A machine cabinet has doors and a control panel in the upper half of its front, and removable panels below. This member divides them. x runs from mid-front, y inward from the front face, z up from deck level.
- Spans 1,620 between two 100 mm square steel posts that lie at y 30 to 130. Sheet corner covers, welded on after it, shut its ends in front of the posts.
- Beams 50 high end against it at y 80, tops at z 0, centred on x −750, −50 and 60; about 150 N each.
- An upright stands on it at x 400. Another, 40 wide, props it at x −41, z −50.
- M5 screws from above at (465, 27), (765, 27) and (605, 60), the last for the control panel's earth lead; M5 from below at x 195, 385, 575 and 765, y 65; M4 from inside at x 190, 465 and 740, z −22. Nobody can reach behind them.
- A person may lean on it with 500 N.
- 120 a year, indoors.

The neighbours leave a space 80 deep and 50 high, and the screws must hold without nuts. I take closed rectangular tube, 80 x 50 with a 5 mm wall, in S235, sawn to 1,620 and welded to the posts. The wall decides: M5 gets six turns in it and M4 seven, so every screw goes straight into the tube. A 3 mm wall would leave M5 fewer than four.

Stiffness comes with it. The longest free length is 831, right of the lower upright. With a second moment of 440,000 mm⁴, 500 N in its middle bends it 0.06, taken as simply supported.

The ends overlap the posts by 50 of their 80 depth, which is enough to weld. A 6 mm hole in the underside at x 90 vents the closed tube while it is welded. The threads are cut after that, so that they line up with the panels and not with the bare tube. Powder coat finishes it with the frame. Plugs keep the coat out of the threads, and a spot 12 across is masked round the one at (605, 60), so that the earth terminal meets bare steel.

The part in build123d (millimetres):

```python
"""Front rail. Its origin is the middle of the tube, at y 40 and z -25 in the brief. Places in the code are the cabinet's, from the middle of the floor under it."""

from collections import namedtuple
from build123d import *

WIDTH, DEPTH, HEIGHT = 1880, 1520, 2210
CORNER = 130
SKIN, SHEET = 1.5, 2  # folded panels, flat panels
END_X, FACE_Y = WIDTH / 2, DEPTH / 2
SPAN_X, SPAN_Y = END_X - CORNER, FACE_Y - CORNER  # half of the opening between two corners
RAIL = 80
WALL = 5
TUBE_R = 6
SILL_Z, SILL_H = 106, 90
DECK_Z, MID_H = 1100, 50  # top and height of the middle rails
LINTEL_Z = 1770
EAVES_Z = HEIGHT - SHEET  # top of the frame
MULLION = 40
LOWER_MULLION_X, UPPER_MULLION_X = -41, 400
SUPPLY_MULLION_X = 500
PARTITION_X = 100  # between the electrical compartment and the bay
DECK_BEAM = 50
BEAM_SLEEVE = 18
ARM_PLATE_T = 20
ARM_BEAM_PITCH = 380
PAN_GAP = 2
WALL_PAN_DEPTH = 40
PROFILE = 30
DOOR_GAP = 3
HINGE_PITCH = 444
HINGE_T = 7
HINGE_SCREWS = 28
STAY_R = 132
STAY_FROM = 30
APRON_T = 3
CONVEYOR_W = 980
SIDE_T = 15
TOP_Z = DECK_Z + SHEET  # top of the deck
DOCK_X = 180
DOCK_PITCH = 650
SHELF_BRACKETS = (280, 680)
READER_Y = -545
BACKPLATE_X = -425
BACKPLATE_Y = -300
BACKPLATE_Z = 623
DUCT = (750, 50, 60)
BAY_DUCT_X, BAY_DUCT_L = 465, 600
CLIPS = {15: (5, 1.4, 15.5, 12), 8: (4, 1.2, 12, 10)}  # P-clips by their bore: screw, band, from cable to screw, width
ARM_X, ARM_Y, ARM_Z = 138, 150, EAVES_Z - ARM_PLATE_T  # middle of its foot
PITCH = {3: 0.5, 4: 0.7, 5: 0.8, 6: 1, 8: 1.25, 10: 1.5, 12: 1.75, 20: 2.5}  # ISO 261
CLEAR = {3: 3.4, 4: 4.5, 5: 5.5, 6: 6.6, 8: 9, 10: 11}  # ISO 273
X, Y, Z = Vector(1, 0, 0), Vector(0, 1, 0), Vector(0, 0, 1)
FLIP, TURN = Rot(180, 0, 0), Rot(0, 180, 0)
Bore = namedtuple("Bore", "at d depth kind", defaults=("drill",))


def frame(origin, z_dir, x_dir=None):
    return Plane(origin=tuple(origin), x_dir=None if x_dir is None else tuple(x_dir), z_dir=tuple(z_dir)).location


def circle(diameter, count, z, start=0):
    """Places on a bolt circle."""
    return [Rot(0, 0, start + 360 * k / count) * Pos(diameter / 2, 0, z) for k in range(count)]


def bores(places, d, depth, kind="drill"):
    return [Bore(place, d, depth, kind) for place in places]


TAP_ROOM = {"blind": 2, "shallow": 1.5}  # pitches that a blind hole is drilled beyond the tap's tip


def pilot_depth(hole):
    return hole.depth + TAP_ROOM[hole.kind] * PITCH[hole.d]


def sink_d(d):
    return 2.24 * d + 0.6  # ISO 10642, with the head 0.3 under the face


def drill(holes):
    """Cuts the holes into the piece that is being built."""
    for d, depth, kind in dict.fromkeys(hole[1:] for hole in holes):
        if kind == "sunk":
            shape = [(sink_d(d) + 2, 1), (CLEAR[d], (CLEAR[d] - sink_d(d)) / 2), (CLEAR[d], -depth)]
        elif kind in TAP_ROOM:
            shape = [(d, 1), (d, -depth), (d - PITCH[d], -depth), (d - PITCH[d], -pilot_depth(Bore(None, d, depth, kind)))]
        else:
            shape = [(d, 0), (d, -depth)]
        cutter = turned((0, shape[0][1]), *shape, (0, shape[-1][1]))
        with Locations(*[hole.at for hole in holes if hole[1:] == (d, depth, kind)]):
            add(cutter, mode=Mode.SUBTRACT)


def turned(*points, holes=()):
    """A round piece from its half section, given as (diameter, z), or (diameter, z, chamfer)."""
    outline = []
    for before, (d, z, *size), after in zip(points[-1:] + points[:-1], points, points[1:] + points[:1]):
        here = Vector(d / 2, z)
        outline += [here + (Vector(p[0] / 2, p[1]) - here).normalized() * size[0] for p in (before, after)] if size else [here]
    with BuildPart() as piece:
        with BuildSketch(Plane.XZ):
            with BuildLine():
                Polyline(*outline, close=True)
            make_face()
        revolve(axis=Axis.Z)
        drill(holes)
    return piece.part


def tube(wide, high, length, wall=WALL, radius=TUBE_R, holes=()):
    """Rectangular tube along x, about its middle."""
    with BuildPart() as piece:
        with BuildSketch(Plane.YZ):
            RectangleRounded(wide, high, radius)
            RectangleRounded(wide - 2 * wall, high - 2 * wall, radius - wall, mode=Mode.SUBTRACT)
        extrude(amount=length / 2, both=True)
        drill(holes)
    return piece.part


AROUND = Rot(0, 0, 180)  # the rear is the front, turned round
ALONG_Y, UPRIGHT = Rot(0, 0, 90), Rot(0, -90, 0)
RAIL_Y, RAIL_X = FACE_Y - RAIL / 2, END_X - RAIL / 2
INNER_Y, INNER_X = FACE_Y - RAIL, END_X - RAIL
SILL_TOP, MID_LOW = SILL_Z + SILL_H, DECK_Z - MID_H
WINDOW_Z, WINDOW_H = (DECK_Z + LINTEL_Z) / 2, LINTEL_Z - DECK_Z
LOWER_Z, LOWER_H = (SILL_TOP + MID_LOW) / 2, MID_LOW - SILL_TOP


def front(x, z):
    """A place on the front face, looking out."""
    return frame((x, -FACE_Y, z), -Y, X)


def seen_from(piece, places):
    """Places of the cell, in the coordinates of the piece that lies at "piece"."""
    return [piece.inverse() * place for place in places]


def sunk(places, by):
    return [place * Pos(0, 0, -by) for place in places]


FRONT_MID, FRONT_LINTEL = Pos(0, -RAIL_Y, DECK_Z - MID_H / 2), Pos(0, SHEET - RAIL_Y, LINTEL_Z + MID_H / 2)
FRONT_SILL, FRONT_EAVES = Pos(0, -RAIL_Y, SILL_Z + SILL_H / 2), Pos(0, SHEET - RAIL_Y, EAVES_Z - RAIL / 2)
LEFT_SILL, LEFT_MID = Pos(-RAIL_X, 0, SILL_Z + SILL_H / 2) * ALONG_Y, Pos(-RAIL_X, 0, DECK_Z - MID_H / 2) * ALONG_Y
LEFT_EAVES = Pos(SHEET - RAIL_X, 0, EAVES_Z - RAIL / 2) * ALONG_Y
PARTITION_SILL, PARTITION_RAIL = [Pos(PARTITION_X - RAIL / 2, 0, z) * ALONG_Y for z in (SILL_Z + SILL_H / 2, DECK_Z - MID_H / 2)]
UPPER_MULLION = Pos(UPPER_MULLION_X, -RAIL_Y, WINDOW_Z) * UPRIGHT
ARM_BEAMS = [Pos(ARM_X + side * ARM_BEAM_PITCH / 2, 0, ARM_Z - RAIL / 2) * ALONG_Y for side in (-1, 1)]
BACKPLATE_RAIL_X, BACKPLATE_RAIL_L = (PARTITION_X - END_X) / 2, PARTITION_X - RAIL + INNER_X + 60
BACKPLATE_RISE = MID_LOW - MULLION / 2 - BACKPLATE_Z
BACKPLATE_RAILS = [Pos(BACKPLATE_RAIL_X, BACKPLATE_Y + MULLION / 2, BACKPLATE_Z + side * BACKPLATE_RISE) for side in (-1, 1)]
BACKPLATE_FACE = frame((BACKPLATE_X, BACKPLATE_Y - SHEET, BACKPLATE_Z), -Y, X)
BACKPLATE_SCREWS = [Pos(x, side * BACKPLATE_RISE) for side in (-1, 1) for x in (-360, 0, 360)]
EARTH_POINT = frame((-BACKPLATE_RAIL_X, -MULLION / 2, 0), -Y, Z)
CORD_EARTH = frame((-600, INNER_Y + 18, MID_LOW), -Z, -X)
ARM_PLATE_BOLTS = [Pos(ARM_X + side * ARM_BEAM_PITCH / 2, ARM_Y + y, ARM_Z - RAIL) * FLIP for side in (-1, 1) for y in (-130, 0, 130)]
OPENINGS = {"narrow": (-SPAN_X, LOWER_MULLION_X - MULLION / 2), "wide": (LOWER_MULLION_X + MULLION / 2, SPAN_X),
            "access": (LOWER_MULLION_X + MULLION / 2, SUPPLY_MULLION_X - MULLION / 2), "supply": (SUPPLY_MULLION_X + MULLION / 2, SPAN_X)}
FASCIA_X0 = UPPER_MULLION_X + MULLION / 2
UPPER_PAN_Z, UPPER_PAN_H, LOWER_PAN_Z, LOWER_PAN_H = WINDOW_Z - PAN_GAP / 2, WINDOW_H - PAN_GAP, LOWER_Z - PAN_GAP / 2, LOWER_H - PAN_GAP
FASCIA_AT, REAR_WALL_AT = front((FASCIA_X0 + SPAN_X) / 2, UPPER_PAN_Z) * TURN, AROUND * front(0, UPPER_PAN_Z) * TURN
END_PANEL_AT, SUPPLY_PANEL_AT = frame((-END_X, 0, LOWER_PAN_Z), X, Y), AROUND * front(sum(OPENINGS["supply"]) / 2, LOWER_PAN_Z) * TURN


def pan_screws(high, xs):
    """On the inside of a pan's upper (1) and lower (-1) flange."""
    return {side: [frame((x, side * (high / 2 - SKIN), WALL_PAN_DEPTH - 13), -side * Y, X) for x in xs] for side in (-1, 1)}


FASCIA_SCREWS, REAR_WALL_SCREWS = pan_screws(UPPER_PAN_H, (-150, 150)), pan_screws(UPPER_PAN_H, (-750, -180, 180, 750))
END_PANEL_SCREWS, SUPPLY_PANEL_SCREWS = pan_screws(LOWER_PAN_H, (-550, 0, 550)), pan_screws(LOWER_PAN_H, (-120, 120))
ROOF_FRONT_SCREWS = [Pos(x, SHEET - RAIL_Y, HEIGHT) for x in (-740, -400, -40, 40, 400, 740)]
ROOF_LEFT_SCREWS = [Pos(SHEET - RAIL_X, y, HEIGHT) for y in (-540, 0, 540)]
PARTITION_AT = frame((PARTITION_X, 0, 0), X, Y)
PARTITION_SCREWS = {rail: [Pos(y, z, SKIN) for y in (-620, -210, 210, 620)] for rail, z in (("sill", SILL_Z + SILL_H / 2), ("rail", DECK_Z - MID_H / 2))}
DECK_SCREWS = [Pos(y, 0, DECK_BEAM / 2 + SHEET) for y in (-640, -325, 325, 640)]
CONVEYOR_FEET = [Pos(side * (CONVEYOR_W / 2 + SIDE_T + 25), 0, DECK_BEAM / 2 + SHEET) for side in (-1, 1)]
DOCKS = [Pos(DOCK_X, side * DOCK_PITCH / 2, TOP_Z) for side in (-1, 1)]
READER_STAND = Pos(DOCK_X, READER_Y, TOP_Z)
OUTRIGGER_T = 8
DOCK_PLATE_PITCH = 44
OUTRIGGER_SCREWS = [Pos(PARTITION_X - RAIL / 2 - DOCK_X, y, OUTRIGGER_T) for y in (-18, 18)]
DOCK_PLATE_SCREWS = [Pos(side * DOCK_PLATE_PITCH / 2, 0) * place for side in (-1, 1) for place in OUTRIGGER_SCREWS]
OUTRIGGER_PLACES = [at * place for at in DOCKS for place in DOCK_PLATE_SCREWS] + [READER_STAND * place for place in OUTRIGGER_SCREWS]
SHELF_FEET = [Pos(x, INNER_Y + 20, DECK_Z) for x in SHELF_BRACKETS]
SHELF_FOOT_T = 6
SHELF_FOOT_SCREWS = [Pos(x, 0, SHELF_FOOT_T) for x in (-28, 28)]
BAY_DUCT, SUPPLY_DUCT = frame((BAY_DUCT_X, -INNER_Y, MID_LOW + DUCT[1] / 2 + 3), Y, X), frame((-INNER_X, 200, SILL_Z + SILL_H / 2), X, Y)
POST_WAY_X, POST_WAY_Y = -SPAN_X - 78, SPAN_Y + 62
CLIP_ROWS = {  # by the rail that carries them: bore and places
    "end sill": (15, [frame((POST_WAY_X, y, SILL_TOP), Z, X) for y in (-120, 165, 450)]),
    "roof rail": (15, [frame((x, POST_WAY_Y, EAVES_Z - RAIL), -Z, Y) for x in (-660, -420, -180, 60)]),
    "partition": (15, [frame((PARTITION_X + SKIN + SHEET, place.position.X, place.position.Y - CLIPS[15][2]), X, Z) for place in PARTITION_SCREWS["rail"][1:]]),
    "partition foot": (15, [frame((PARTITION_X + SKIN, place.position.X, place.position.Y - CLIPS[15][2]), X, Z) for place in PARTITION_SCREWS["sill"][1:]]),
    **{name: (8, [frame((x, side * INNER_Y, SILL_Z + 30), -side * Y, Z) for x in (260, 480, 700)]) for name, side in (("sill", -1), ("rear sill", 1))},
    "partition rail": (8, [frame((PARTITION_X - 30, y, MID_LOW), -Z, -X) for y in (-200, 160, 520)]),
    "front lintel": (8, [frame((x, SHEET - INNER_Y, LINTEL_Z + 15), Y, Z) for x in (-215, 60, 330)]),
    "upper mullion": (8, [frame((UPPER_MULLION_X - 6, -INNER_Y, z), Y, X) for z in (1600, 1250)]),
    "rear rail": (8, [frame((x, INNER_Y, MID_LOW + 16), -Y, Z) for x in (200, 465, 730)]),
}


def clip_screws(row):
    bore, places = CLIP_ROWS[row]
    return [place * Pos(CLIPS[bore][2], 0) for place in places]


def duct_screws(length):
    return [Pos(side * (length / 2 - 25), 0) for side in (-1, 0, 1)]


def strap_ends(wall, x, floor, inward, aside=100):
    """An earth strap goes from a stud on the inside of a sheet to a screw of its own in the rail below."""
    low = floor - wall.position.Z
    return wall * Pos(x, low + 90, SKIN) * Rot(0, 0, 90), wall * frame((x - aside, low, inward), Y, X)


SERVICE_PANELS = {(side, size): turn * front(sum(OPENINGS[size]) / 2, LOWER_Z) * TURN
                  for turn, side, size in ((Location(), "front", "narrow"), (Location(), "front", "wide"), (AROUND, "rear", "narrow"), (AROUND, "rear", "access"))}
STRAPS = {**{key: strap_ends(at, 0, SILL_TOP, 55) for key, at in SERVICE_PANELS.items()}, "supply": strap_ends(SUPPLY_PANEL_AT, -50, SILL_TOP, 55, 50), "end": strap_ends(END_PANEL_AT, -500, SILL_TOP, 60),
          "partition": strap_ends(PARTITION_AT * Pos(0, 0, SKIN) * TURN, 520, SILL_TOP, 40), "fascia": strap_ends(FASCIA_AT, 110, DECK_Z, 60)}
DOOR_W = (SPAN_X + UPPER_MULLION_X - MULLION / 2 - 2 * DOOR_GAP - 4) / 2
DOOR_X0 = DOOR_GAP / 2
DOORS = [Pos(DOOR_X0 - SPAN_X, -FACE_Y - HINGE_T, WINDOW_Z), Pos(UPPER_MULLION_X - MULLION / 2 - DOOR_X0, -FACE_Y - HINGE_T, WINDOW_Z) * TURN]
HINGES = [Pos(0, 0, side * HINGE_PITCH / 2) for side in (-1, 1)]
STRIKE_X, STRIKE_T = DOOR_W - 110, 4
DOOR_SWITCHES = [Pos((door * Pos(STRIKE_X, 0)).position.X, PROFILE + STRIKE_T - FACE_Y, LINTEL_Z) for door in DOORS]
DOOR_SWITCH = (72, 45, 26)
DOOR_SWITCH_SCREWS = [Pos(x, 22, -DOOR_SWITCH[2]) * FLIP for x in (-28, 28)]
STAY_SCREW = DOORS[1] * circle(2 * STAY_R, 1, -WINDOW_H / 2, STAY_FROM)[0]
APRONS = {-1: Pos(0, 0, MID_LOW) * FLIP, 1: Pos(0, 0, MID_LOW - APRON_T)}  # the front one is the rear one, turned over
APRON_SCREWS = {side: [Pos(x, side * (INNER_Y + 15), MID_LOW) * FLIP for x in (195, 385, 575, 765)] for side in APRONS}


def leaf_screws(side):
    """Of the fixed (-1) or the moving (1) leaf of a hinge."""
    return [frame((side * (DOOR_X0 + PROFILE / 2), 0, z * HINGE_SCREWS / 2), -Y, X) for z in (-1, 1)]


def hinge_places(door, side):
    return sunk([door * hinge * place for hinge in HINGES for place in leaf_screws(side)], HINGE_T)


def tapped(member, places, d, wall=WALL):
    return bores(seen_from(member, places), d, wall, "tap")


RAILS = {  # width, height and length of each tube
    **dict.fromkeys(("sill", "rear sill"), (RAIL, SILL_H, 2 * SPAN_X)), "roof rail": (RAIL, RAIL, 2 * SPAN_X),
    **dict.fromkeys(("front rail", "rear rail", "front lintel", "rear lintel"), (RAIL, MID_H, 2 * SPAN_X)),
    "end sill": (RAIL, SILL_H, 2 * SPAN_Y), "end rail": (RAIL, MID_H, 2 * SPAN_Y), "end lintel": (RAIL, MID_H, 2 * SPAN_Y), "end roof rail": (RAIL, RAIL, 2 * SPAN_Y),
    "partition sill": (RAIL, SILL_H, 2 * INNER_Y), "partition rail": (RAIL, MID_H, 2 * INNER_Y), "lower mullion": (RAIL, MULLION, LOWER_H), "upper mullion": (RAIL, MULLION, WINDOW_H),
    "deck beam": (DECK_BEAM, DECK_BEAM, 2 * INNER_Y), "backplate rail": (MULLION, MULLION, BACKPLATE_RAIL_L), "arm beam": (RAIL, RAIL, 2 * (INNER_Y - SHEET)),
}


def rail_holes(name):
    """A vent for welding, and the threads, which are cut in the welded frame."""
    fascia, rear, end, supply = [{side: sunk([at * place for place in screws[side]], SKIN + PAN_GAP * (side > 0)) for side in screws} for at, screws in
                                 ((FASCIA_AT, FASCIA_SCREWS), (REAR_WALL_AT, REAR_WALL_SCREWS), (END_PANEL_AT, END_PANEL_SCREWS), (SUPPLY_PANEL_AT, SUPPLY_PANEL_SCREWS))]
    partition = {rail: sunk([PARTITION_AT * place for place in places], SKIN) for rail, places in PARTITION_SCREWS.items()}
    switches = sunk([at * place for at in DOOR_SWITCHES for place in DOOR_SWITCH_SCREWS], DOOR_SWITCH[2])
    shelf = sunk([at * place for at in SHELF_FEET for place in SHELF_FOOT_SCREWS], SHELF_FOOT_T)
    clips = lambda member: tapped(member, clip_screws(name), CLIPS[CLIP_ROWS[name][0]][0]) if name in CLIP_ROWS else []
    straps = lambda side: [STRAPS[key][1] for key in SERVICE_PANELS if key[0] == side]
    vent = frame((0, RAIL / 2, 0), Y, X) if name == "lower mullion" else Pos(90, 0, -RAILS[name][1] / 2) * FLIP
    return [Bore(vent, 6, WALL)] + {
        "sill": tapped(FRONT_SILL, straps("front"), 5) + clips(FRONT_SILL),
        "rear sill": tapped(AROUND * FRONT_SILL, straps("rear") + [STRAPS["supply"][1]] + supply[-1], 5) + clips(AROUND * FRONT_SILL),
        "front rail": tapped(FRONT_MID, fascia[-1] + [STRAPS["fascia"][1]] + APRON_SCREWS[-1], 5) + tapped(FRONT_MID, [BAY_DUCT * place for place in duct_screws(BAY_DUCT_L)], 4),
        "rear rail": tapped(AROUND * FRONT_MID, rear[-1] + supply[1] + shelf + APRON_SCREWS[1] + [CORD_EARTH], 5) + clips(AROUND * FRONT_MID),
        "front lintel": tapped(FRONT_LINTEL, fascia[1], 5) + tapped(FRONT_LINTEL, switches, 4) + tapped(FRONT_LINTEL, [STAY_SCREW], 6) + clips(FRONT_LINTEL),
        "rear lintel": tapped(AROUND * FRONT_LINTEL, rear[1], 5),
        "roof rail": tapped(FRONT_EAVES, sunk(ROOF_FRONT_SCREWS, SHEET), 5) + clips(AROUND * FRONT_EAVES),
        "end sill": tapped(LEFT_SILL, end[-1] + [STRAPS["end"][1]], 5) + tapped(LEFT_SILL, [SUPPLY_DUCT * place for place in duct_screws(DUCT[0])], 4) + clips(LEFT_SILL),
        "end rail": tapped(LEFT_MID, end[1], 5),
        "end roof rail": tapped(LEFT_EAVES, sunk(ROOF_LEFT_SCREWS, SHEET), 5),
        "partition sill": tapped(PARTITION_SILL, partition["sill"] + [STRAPS["partition"][1]], 5),
        "partition rail": tapped(PARTITION_RAIL, partition["rail"] + sunk(OUTRIGGER_PLACES, OUTRIGGER_T + SHEET), 5) + clips(PARTITION_RAIL),
        "upper mullion": tapped(UPPER_MULLION, hinge_places(DOORS[1], -1), 5) + clips(UPPER_MULLION),
        "deck beam": bores(sunk(DECK_SCREWS + CONVEYOR_FEET, SHEET), 5, WALL, "tap"),
        "backplate rail": tapped(BACKPLATE_RAILS[0], sunk([BACKPLATE_FACE * place for place in BACKPLATE_SCREWS[:3]], SHEET), 5) + [Bore(EARTH_POINT, 5, WALL, "tap")],
        "arm beam": bores(seen_from(ARM_BEAMS[0], ARM_PLATE_BOLTS[:3]), BEAM_SLEEVE, RAIL),
    }.get(name, [])


name = "front rail"

result = tube(*RAILS[name], holes=rail_holes(name))
```
